This piece carries a tap's column and lets it turn in the body while water passes up through it. Measure down from the top of a plastic bush's flange, on which it rests. The bush has a 16.95 mm bore and is 9.8 mm long in all. Below it the body's bore is 18 mm down to 20, then 17 mm down to 40. A split plastic ring, 15 mm inside, 16.95 outside and 5 wide, guides the lower end at 34. A fixed dog, 3.5 mm thick, points inward at 17 and ends 6.9 mm from the axis; it must stop the piece from lifting. Above stands a column of 22 mm tube with a 1 mm wall; the body below is 24 mm across. The spout's load bends it with 14 N·m, and water at 6 bar and up to 80 °C lifts it with 136 N. The look is traditional polished chrome. Yearly need: 20,000.

Bearings, seals and thrust groove all have to run true to one axis, so I turn the whole spigot from CW617N bar in one chucking. The column's socket follows: 22.1 mm wide and 12 deep, for silver brazing.

The spigot is 16.9 mm in the bush and 16.7 below, 0.15 mm clear of the body's bore on each side, so brass never touches brass. A groove 3.8 mm wide takes the dog and stops lifting after 0.15 mm. Two O-rings, 14 x 1.8, sit between dog and lower guide in grooves with a 14.2 mm root, squeezed by 22%.

The dog's groove is the weakest place, 12.8 mm outside a 10 mm waterway. The bending there has dropped to about 9.2 N·m, which gives 9,200 / 129 mm³ = 71 MPa.

Outside, a 24 mm sleeve continues the body's line between two 28 mm beads, for the traditional look.

The part in FreeCAD (millimetres):

```python
"""Swivel hub."""

import FreeCAD as App
import Part
from FreeCAD import Vector

EDGE = 0.4                       # broken edges
LEAD_IN = 0.8
PLAY = 0.1                       # the column's tube in its socket, for brazing
MOULD_PLAY = 0.3
WATERWAY_D = 10
SLEEVE_D = 24
COLLAR_H = 27.5
BEAD_D = 28
BEAD_H = 3.5
BEAD_R = 0.8
SOCKET_D, BUSH_SEAT_D, SPIGOT_D, SPIGOT_L = 17, 16.9, 16.7, 38.5    # the spigot runs in two plastic bearings, clear of the brass
BUSH_L = 9
BUSH_FLANGE_T = 0.8
SLIDE_DROP = 34
SLIDE_ROOT_D = 15
SLIDE_H = 5
KEEPER_DROP = 17
KEEPER_GROOVE_D = 12.8
KEEPER_GROOVE_W = 3.8
SWIVEL_SEAL, SWIVEL_SEAL_DROPS = (14, 1.8), (23.5, 28)    # O-rings
BUSH_BORE_DROP = BUSH_FLANGE_T + BUSH_L + 0.7
COLUMN_D = 22
TUBE_LAP = 12


def gland(cord):
    """Depth and width of the groove that squeezes an O-ring by a fifth."""
    return round(0.8 * cord, 1), round(1.35 * cord, 1)


def groove(root_d, z, width):
    """A groove round the outside, with its middle at z."""
    base = Vector(0, 0, z - width / 2)
    outer = Part.makeCylinder(SOCKET_D / 2 + 1, width, base)
    return outer.cut(Part.makeCylinder(root_d / 2, width, base))


def beaded_sleeve():
    sleeve = Part.makeCylinder(SLEEVE_D / 2, COLLAR_H)
    for z in (0, COLLAR_H - BEAD_H):
        bead = Part.makeCylinder(BEAD_D / 2, BEAD_H, Vector(0, 0, z))
        rims = [e for e in bead.Edges if isinstance(e.Curve, Part.Circle)]
        sleeve = sleeve.fuse(bead.makeFillet(BEAD_R, rims))
    return sleeve


depth, width = gland(SWIVEL_SEAL[1])

profile = Part.makePolygon([
    Vector(0, 0, 0),
    Vector(BUSH_SEAT_D / 2, 0, 0),
    Vector(BUSH_SEAT_D / 2, 0, -BUSH_BORE_DROP),
    Vector(SPIGOT_D / 2, 0, -BUSH_BORE_DROP - LEAD_IN),
    Vector(SPIGOT_D / 2, 0, -SPIGOT_L + 2 * EDGE),
    Vector(SPIGOT_D / 2 - 2 * EDGE, 0, -SPIGOT_L),
    Vector(0, 0, -SPIGOT_L),
    Vector(0, 0, 0),
])
spigot = Part.Face(profile).revolve(Vector(0, 0, 0), Vector(0, 0, 1), 360)
spigot = spigot.cut(groove(KEEPER_GROOVE_D, -KEEPER_DROP, KEEPER_GROOVE_W))
for drop in SWIVEL_SEAL_DROPS:
    spigot = spigot.cut(groove(SOCKET_D - 2 * depth, -drop, width))
spigot = spigot.cut(groove(SLIDE_ROOT_D, -SLIDE_DROP, SLIDE_H + MOULD_PLAY))

waterway = Part.makeCylinder(WATERWAY_D / 2, SPIGOT_L + COLLAR_H + 2, Vector(0, 0, -SPIGOT_L - 1))
socket = Part.makeCylinder((COLUMN_D + PLAY) / 2, TUBE_LAP + 1, Vector(0, 0, COLLAR_H - TUBE_LAP))

hub = beaded_sleeve().fuse(spigot).cut(waterway).cut(socket).removeSplitter()

result = hub
Part.show(result)
```
